Please lay out the tooth coil of a six-tooth, three-phase motor. Two coils in series make a phase.

- Torque: each turn per tooth is worth 0.356 mN m/A. The winding must make 18.1 mN m continuously and 44.6 at peak, from an amplifier that gives 2 A and 5 A.
- Tooth, measured from its middle: 1.42 wide over its liners, 10.5 long, with half-round ends that rise 0.8 above the steel. The winding space runs from 4.17 to 6.25 mm from the motor axis.
- Neighbouring teeth stand at 60°. The needle that winds needs 0.85 between finished coils.
- The end turns have 2.6 mm at the front and 2.55 at the rear, where both wire ends go through a board 0.8 thick.

The coil is potted, and its copper may reach 130 °C. Low resistance is worth more than anything else here. 24,000 a year.

The amplifier sets the turns. 32 turns give 11.4 mN m/A, so 1.6 A rated and 3.9 A peak; 24 turns would need 2.1 A.

The wire is 0.25 copper, 0.305 over enamel and bonding coat, and fills the winding space out to 6.24. A coil has 0.98 m of it, or 0.98 × 0.0172 / 0.0491 = 0.34 ohms at 20 °C, and 0.49 at 130 °C. It is wound in place on the tooth, and the coat bonds each turn as it is laid.

The wire lies in six layers. Each rests in the grooves of the last, so the layers are only 0.26 apart. They hold 13, 12, 11, 11, 10 and 7 straight legs. Stepping the outer layers back from the bore keeps 0.89 free to the next coil.

The end turns aren't plain half circles. With those the layers cross at the crown, where wire lies on wire and not in a groove. Six wires of 0.305 on the 0.8 end then stand at least 0.8 + 6 × 0.305 = 2.63 above the steel, 0.08 over the limit at the rear and 0.03 over that at the front. So the needle lays each turn's half-pitch step on the shoulder of the end turn, between the leg and the crown, and in every layer on the first leg's side of the tooth. The layers cross there, 45° round from the leg, where six wires reach only 0.15 + (0.71 + 6 × 0.305) × sin 45° = 1.95. Over the crown the wires nest, with the outermost copper 2.44 above the steel. With the step on the other side, the first turn would cross the front crown with its coat only 4.17 + 0.09 - 0.15 = 4.11 from the motor axis, short of the winding space. Both tails leave at the rear, 3.3 long, and come just through the board for soldering.

The part in FreeCAD (millimetres):

```python
"""Coil. Wound about Z, which runs outward along the tooth. Both tails point to -X, the connection board. Z = 0 lies 4.17 from the motor's axis, where the winding space begins, and X = 0 is the middle of the tooth's length"""

import FreeCAD as App
import Part
from FreeCAD import Vector

LAMINATION_T = 0.35
LAMINATIONS = 30
STACK_L = LAMINATIONS * LAMINATION_T
TOOTH_W = 1.3
TAPE_T = 0.06
FINGER_T = 0.8
FINGER_RISE = FINGER_T - TOOTH_W / 2  # straight, under its half round
WIRE_D = 0.25
WIRE_PITCH = 0.305  # over the enamel and its bonding coat, at their thickest
LAYER_PITCH = 0.26
LAYER_ENDS = (0, 12, 1, 11, 1, 10, 4)  # where the wire starts, turns back and ends, in half pitches
FIRST_LEG = 0.09  # from Z = 0 to the middle of the first wire
LEG_L = STACK_L + 2 * FINGER_RISE
TAIL_L = 3.3  # the end turns give way by 0.12 where they pass the first tail, and swell by up to 5 × (0.305 - 0.26) = 0.225 where the layers cross; neither is drawn
COIL_INNER_R = TOOTH_W / 2 + TAPE_T
LAYERS = [[FIRST_LEG + place * WIRE_PITCH / 2 for place in range(min(ends), max(ends) + 1)] for ends in zip(LAYER_ENDS, LAYER_ENDS[1:])]
LAYER_LEGS = [(COIL_INNER_R + WIRE_PITCH / 2 + layer * LAYER_PITCH, along) for layer, places in enumerate(LAYERS) for along in places[::(-1) ** layer]]
COIL_LEGS = [(across if k % 2 else -across, along) for k, (across, along) in enumerate(LAYER_LEGS)]
COIL_TAILS = [COIL_LEGS[0], COIL_LEGS[-1]]

half = LEG_L / 2


def end_turn(leg, following, way):
    """Stops of three tangent arcs from one leg to the next, each with the wire's direction there. The step lies on the first leg's side, -Y, so that the layers nest over the crown"""
    near, far = sorted((leg, following))
    out, over = Vector(way, 0, 0), Vector(0, 1, 0)
    start, crown, end = Vector(way * half, *near), Vector(way * (half + far[0]), 0, far[1]), Vector(way * half, *far)
    span, reach = crown - start, far[0] - near[0]
    bend = ((reach ** 2 + 2 * span.Length ** 2) ** 0.5 - reach) / 2  # tangent length of both arcs on the shoulder
    step = span - (out + over) * bend
    stops = [(start, out), (start + out * bend + step * 0.5, step), (crown, over), (end, out * -1)]
    return stops if way > 0 else [(place, run * -1) for place, run in reversed(stops)]


def tangent_arc(start, end, run):
    """Arc from start to end that sets out along run"""
    chord = end - start
    along = chord * (1 / chord.Length)
    to_middle = run * (1 / run.Length) + along  # halfway between the tangent and the chord
    middle = start + to_middle * (chord.Length / 2 / to_middle.dot(along))
    return Part.Arc(start, middle, end).toShape()


tail_end = Vector(-half - TAIL_L, *COIL_TAILS[0])
edges = []
last = tail_end
for k, (leg, following) in enumerate(zip(COIL_LEGS, COIL_LEGS[1:])):
    stops = end_turn(leg, following, (-1) ** k)
    edges.append(Part.LineSegment(last, stops[0][0]).toShape())
    for (place, run), (next_place, _) in zip(stops, stops[1:]):
        edges.append(tangent_arc(place, next_place, run))
    last = stops[-1][0]
edges.append(Part.LineSegment(last, Vector(-half - TAIL_L, *COIL_TAILS[1])).toShape())
wire = Part.Wire(edges)

profile = Part.Wire([Part.Circle(tail_end, Vector(1, 0, 0), WIRE_D / 2).toShape()])
coil = wire.makePipeShell([profile], True, False)

result = coil
Part.show(result)
```
